A friction motor only works if its pad is pressed on steadily. In two of our stage's motors, a pair of these flat springs does it. Both lie on each other under the same screws, so we need 240 a year.

Along x from the point of load:
- A round-ended 1.5 mm pin lifts the pair at x = 0 by 0.5 mm from flat. The pair must then push back with about 32 N. Parts vary by 0.1 mm, and that should change the force by no more than a fifth.
- M1.6 threads sit at x = 13.3 and 16.3.
- The seat runs from x = -1.4 to 17.9 and is 4.7 mm wide: 2.1 mm to one side of the line through pin and screws, 2.6 mm to the other.
- Pair and screw heads (0.8 mm high, 2.8 mm across) have 2.8 mm of depth. Up to x = 9.5 a cover lies over the pair and leaves it 2.3 mm.

The load is steady for years, in dry room air, and the springs must not set.

The pair needs 32 N / 0.5 mm = 64 N/mm, so 32 N/mm for each leaf. Over the 13.3 mm to the first screw, a strip 3.9 mm wide and 0.76 mm thick gives 3EI/L³ = 35 N/mm. Narrowing it to 3 mm toward the pin brings that close to 32. An error of 0.1 mm then changes the force by about 6 N.

One leaf of the pair's stiffness would be 0.96 mm thick and stressed 26 % more at the same bend.

I take 301 spring steel in stock sheet and laser-cut it flat, so nothing is formed. At the edge of the screw head the stress is 6 x 16 x 11.9 / (3.9 x 0.76²) = 507 MPa. The peak at the hole will be higher, an estimated 700 MPa, against a yield of 1,000 or more; a loaded sample should confirm it. Two leaves and a screw head take 2.3 mm of the depth. Under the cover, the lifted pair takes 1.52 + 0.5 = 2.0 mm at the pin and 2.1 mm at its tip, so it clears by 0.2 mm.

The model, in CadQuery:

```python
"""Preload leaf."""

import cadquery as cq

M16, M2 = 1.6, 2
FREE = {M16: 1.8, M2: 2.2}
LEAF_TIP_R, LEAF_NECK_R = 0.8, 3
DRIVE_X = 0
RECESS_R = 0.8
LEAF_X, LEAF_W, LEAF_T, LEAF_SCREWS = (DRIVE_X - 1.2, 17.7), 3.9, 0.76, (16.3, 13.3)
LEAF_NOSE = 3
COVER_X = (-15.3, 9.5)


def prism(corners, z):
    """An outline whose corners have their own radii, between two heights."""
    body = (
        cq.Workplane("XY", origin=(0, 0, z[0]))
        .polyline([(x, y) for x, y, _ in corners])
        .close()
        .extrude(z[1] - z[0])
    )
    for x, y, r in corners:
        if r:
            middle = (x, y, (z[0] + z[1]) / 2)
            body = body.edges(cq.selectors.NearestToPointSelector(middle)).fillet(r)
    return body


def leaf_outline(ends, load, root, nose, width, heel_r):
    """From a parallel nose to the root, the flanks lie on lines through the point of load, so that the leaf bends evenly."""
    (tip, heel), neck = ends, load + (root - load) * nose / width
    side = [(tip, nose / 2, LEAF_TIP_R), (neck, nose / 2, LEAF_NECK_R), (root, width / 2, 0), (heel, width / 2, heel_r)]
    return [(x, -y, r) for x, y, r in side] + side[::-1]


leaf = (
    prism(leaf_outline(LEAF_X, DRIVE_X, COVER_X[1], LEAF_NOSE, LEAF_W, RECESS_R), (0, LEAF_T))
    .faces(">Z")
    .workplane(origin=(0, 0, 0))
    .pushPoints([(x, 0) for x in LEAF_SCREWS])
    .hole(FREE[M16])
)

result = leaf
```
